This slider runs inside a tubular arm and carries a needle mast on top, through a slot in the tube.

Datum: x and z from the arm's axis, y from the slider's middle, positive to the rear.

- Tube: 46 x 26 mm inside; slot 13 wide in its 2 mm top, ending 19 mm behind the front stop.
- Two 12 mm rods at x = ±14.5, z = 3, with four dry bushes 14 mm across and 12 long that take their size from H7 seats.
- Mast: sits at z = 17.5 on a key 12 mm wide, with M3 screws at y = 4 and 16.
- Belt 6 mm wide between the rods; the back of its upper run is at z = 9.7. Its 20 x 12.6 clamp has M2 screws at x = ±4.4.
- At the front end of travel an idler 16 mm across, in a 12 mm fork, enters as far as the middle.
- Two flat cables, 4.5 wide on edge at z = -9.9, bow from the right wall to x = -10 and are clamped there by an M3 screw from the left, on a pad 1.7 mm thick. They run in a guard of 0.5 mm sheet along the right wall: its floor reaches up to z = -12.35 and left to x = -12, its roof up to z = -6.65 and left to x = -4.8.
- Home flag: a 2 mm pin at the rear, (-15, -9). It enters a slotted switch, 6.8 wide and 5 high, whose front is 1 mm behind the face of the rear stop, a rubber bumper.
- Stroke 240 mm between stops 286 apart.
- Load: 43 N upward at x = 43, y = -22.
- 150 a year.

With the load outside the rods, they carry 43 x 57.5/29 = 85 N and -42 N. The tube leaves little room for the bushes that take this: beside each 14 mm seat only 1.0 mm of wall remains, toward the tube and toward the belt. Pressing bushes into such walls asks for a strong alloy, so the slider is milled from 7075-T6.

It is 42 mm long, which leaves 244 mm of stroke, and the bushes sit at its ends to resist tilting. The seats are reamed in line. There is 0.5 mm to the tube at the sides and top.

The belt is clamped to the ceiling of a 13 mm channel, and the front half of that channel is deeper to swallow the idler. A 12 mm fin rises through the slot as the mast's key.

Most of the underside is cut away for the cables' bow. A skirt on the left holds the clamping screw, and a small anvil stands opposite. The skirt's rear end is set back 1.5 mm, to stay clear of the home switch.

CAD program (CadQuery, mm):

```python
"""Y carriage."""

import cadquery as cq

PITCH = {2: 0.4, 2.5: 0.45, 3: 0.5, 4: 0.7, 5: 0.8, 6: 1, 8: 0.75}  # M8 is a fine thread
FLAG_HOLE = 2.05
BELT_BACK = 6.74
PULLEY_FLANGE = 16
CLAMP_SCREW = 4.4
ARM_W = 50
ARM_H = 30
ARM_WALL = 2
Y_LEVEL = 3
Y_ROD_X = 14.5
Y_RODS = [(-Y_ROD_X, Y_LEVEL), (Y_ROD_X, Y_LEVEL)]
Y_SWITCH = (-15, -9)
FORK_W = 12
Y_CARRIAGE_L = 42
FIN_W = 12
FIN_TOP = 17.5
Y_CARRIAGE_Z, Y_CHANNEL_TOP = (-11.8, ARM_H / 2 - ARM_WALL - 0.5), -5.5
SKIRT_STEP, Y_FLAG_SEAT = 1.5, 5  # skirt and flag stay clear of the home switch while the rear bumpers give
Y_CEILING, Y_POCKET_TOP = Y_LEVEL + BELT_BACK, Y_LEVEL + PULLEY_FLANGE / 2 + 0.5  # over the belt and over the idler
BUSH_D = 14
SKIRT_X = -12.5
ANVIL_X = (-10, -7.5)
ANVIL_Y = (2, 12)
ANVIL_SCREW_Z = -9.2
FIN_SCREWS = (4, 16)  # along the Y carriage
SIDES = (-1, 1)


def span(middle, size):
    return middle - size / 2, middle + size / 2


def block(x, y, z, r=0):
    """A box between limits, its upright edges rounded to r."""
    body = cq.Workplane(origin=(x[0], y[0], z[0])).box(x[1] - x[0], y[1] - y[0], z[1] - z[0], centered=False)
    return body.edges("|Z").fillet(r) if r else body


half, side, (bottom, top) = Y_CARRIAGE_L / 2, ARM_W / 2 - ARM_WALL - 0.5, Y_CARRIAGE_Z

part = (
    block((-side, side), (-half, half), (bottom, top), 0.5)
    .union(block(span(0, FIN_W), (0, half), (top, FIN_TOP), 1.5))
    .cut(block((SKIRT_X, side), (-half, half), (bottom, Y_CHANNEL_TOP)))  # over the flat cables' bow
    .cut(block((-side, SKIRT_X), (half - SKIRT_STEP, half), (bottom, Y_CHANNEL_TOP)))  # over the home switch
    .union(block(ANVIL_X, ANVIL_Y, (bottom, Y_CHANNEL_TOP), 1))  # the pad presses the flat cables on this anvil
    .cut(block(span(0, FORK_W + 1), (-half, half), (bottom, Y_CEILING)))  # the belt is clamped to this ceiling
    .cut(block(span(0, FORK_W + 1), (-half - 10, 0), (bottom, Y_POCKET_TOP), 3.2))  # over the idler
)

# bushing bores, with a lead-in at both ends
bores = cq.Workplane("XZ", origin=(0, half, 0)).pushPoints(Y_RODS).circle(BUSH_D / 2).extrude(Y_CARRIAGE_L)
part = part.cut(bores).faces("<Y or >Y").edges("%CIRCLE").chamfer(0.3)

# tapped holes at the major diameter; under a blind thread the core hole runs on for two pitches
fin_screws = (
    cq.Workplane(origin=(0, 0, Y_CEILING))
    .pushPoints([(0, y) for y in FIN_SCREWS])
    .circle(3 / 2)
    .extrude(FIN_TOP - Y_CEILING)
)
clamp_points = [(s * CLAMP_SCREW, half / 2) for s in SIDES]
clamp_plane = cq.Workplane(origin=(0, 0, Y_CEILING))
clamp_threads = clamp_plane.pushPoints(clamp_points).circle(2 / 2).extrude(3.8, combine=False)
clamp_cores = (
    cq.Workplane(origin=(0, 0, Y_CEILING))
    .pushPoints(clamp_points)
    .circle((2 - PITCH[2]) / 2)
    .extrude(3.8 + 2 * PITCH[2])
)
flag_hole = (
    cq.Workplane("XZ", origin=(Y_SWITCH[0], half - SKIRT_STEP, Y_SWITCH[1]))
    .circle(FLAG_HOLE / 2)
    .extrude(Y_FLAG_SEAT)
)
anvil_screw = (
    cq.Workplane("YZ", origin=(-side, sum(ANVIL_Y) / 2, ANVIL_SCREW_Z))
    .circle(3 / 2)
    .extrude(side + SKIRT_X)
)

result = part.cut(fin_screws).cut(clamp_threads).cut(clamp_cores).cut(flag_hole).cut(anvil_screw)
```
